At 30,000 rpm the copper rings at the two ends of our induction rotor should not have to hold themselves together. Design a ring that supports one of them. One design must serve both ends, 600 pieces a year.

Count outward from the copper ring's inner face; the rotor core ends 2 mm before it. The copper ring is 72.04 mm outside, 52 mm inside and 8 mm long. The sleeve that carries the rotor is 51.07 mm across at the rear end and 51.04 mm at the front end, and the support ring must stay tight on it at speed. The shaft is a tight fit inside the front end and swells that seat by another 0.035 mm; the rear seat has no such backing. At the rear a 62 mm collar on the sleeve stops the support ring at 14 mm.

The finished rotor is slid through a stator bore of 76 mm and needs at least 0.4 mm all round. Balancing is done by drilling metal away at both ends of the rotor, so leave some for that.

The copper must be held from outside, with only 2 mm of radius between it and the stator bore. A cup does this: a thin rim over the copper, and a thick floor that sits on the sleeve and stiffens the rim.

The outside is 75 mm, which leaves 0.5 mm all round in the stator. The rim is 1.5 mm thick and 7 mm long, with a 72 mm bore, 0.04 mm under the copper. The floor is 6 mm thick and gives the balancer metal to drill.

At full speed the copper pulls across its section with 8,900 × 3,142² × 0.008 × (0.036³ − 0.026³) / 3 = 6.8 kN. The cup has 1.5 × 7 + 12 × 6 = 82 mm². Even if the copper carried nothing, that would add a mean of 83 MPa to the steel's own load, with more in the rim. The rim is stretched by 0.04 mm of shrink, by up to 0.04 mm as the copper grows at full speed, and by 0.04 mm more if the rotor runs 100 K warm, since copper swells more than steel: 206,000 × 0.12 / 72 = 340 MPa. Hence 42CrMo4, quenched and tempered to a yield point of at least 650 MPa, turned, with the seats ground.

The 51 mm bore suits both ends: it grips by 0.07 mm at the rear and 0.04 mm at the front, which the shaft brings to 0.075 mm. At full speed the steel's own 99 MPa at the bore and the copper's 83 MPa open it by 51 × 182 / 206,000 = 0.045 mm, so it stays tight at both.

CAD program (build123d, mm):

```python
"""Support ring."""

from build123d import *

ROTOR_BORE = 51
END_RING_D = 72
END_RING_L = 8
SUPPORT_D = 75
SUPPORT_L = 14
SUPPORT_OUT = [(SUPPORT_D, 1), (SUPPORT_D, SUPPORT_L)]  # a cup, whose rim is shrunk over the copper and holds it at speed
SUPPORT_BORE = [(END_RING_D, 1), (END_RING_D, END_RING_L), (ROTOR_BORE, END_RING_L), (ROTOR_BORE, SUPPORT_L)]


def turn(outside, bore, mode=Mode.ADD):
    if not isinstance(bore, list):
        bore = [(bore, outside[0][1]), (bore, outside[-1][1])]
    with BuildSketch() as section:
        Polygon(*[(d / 2, y) for d, y in outside + bore[::-1]], align=None)
    revolve(section.sketch, Axis.Y, mode=mode)


def groove(*grooves):
    for g in grooves:
        turn([(g.root, g.y), (g.root, g.y + g.width)], g.mouth, Mode.SUBTRACT)


def drill(*groups):
    for h in groups:
        with Locations(*[Plane(mouth, z_dir=h.out) for mouth in h.mouths]):
            for d, *_, depth in filter(None, [(h.d, h.depth), h.thread, h.seat]):
                Cylinder(d / 2, depth, align=(Align.CENTER, Align.CENTER, Align.MAX), mode=Mode.SUBTRACT)
            if h.sink:
                Cone(0, h.sink / 2, h.sink / 2, align=(Align.CENTER, Align.CENTER, Align.MAX), mode=Mode.SUBTRACT)


outside = SUPPORT_OUT
bore = SUPPORT_BORE
grooves = ()
holes = ()

with BuildPart() as piece:
    turn(outside, bore)
    groove(*grooves)
    drill(*holes)

result = piece.part
```
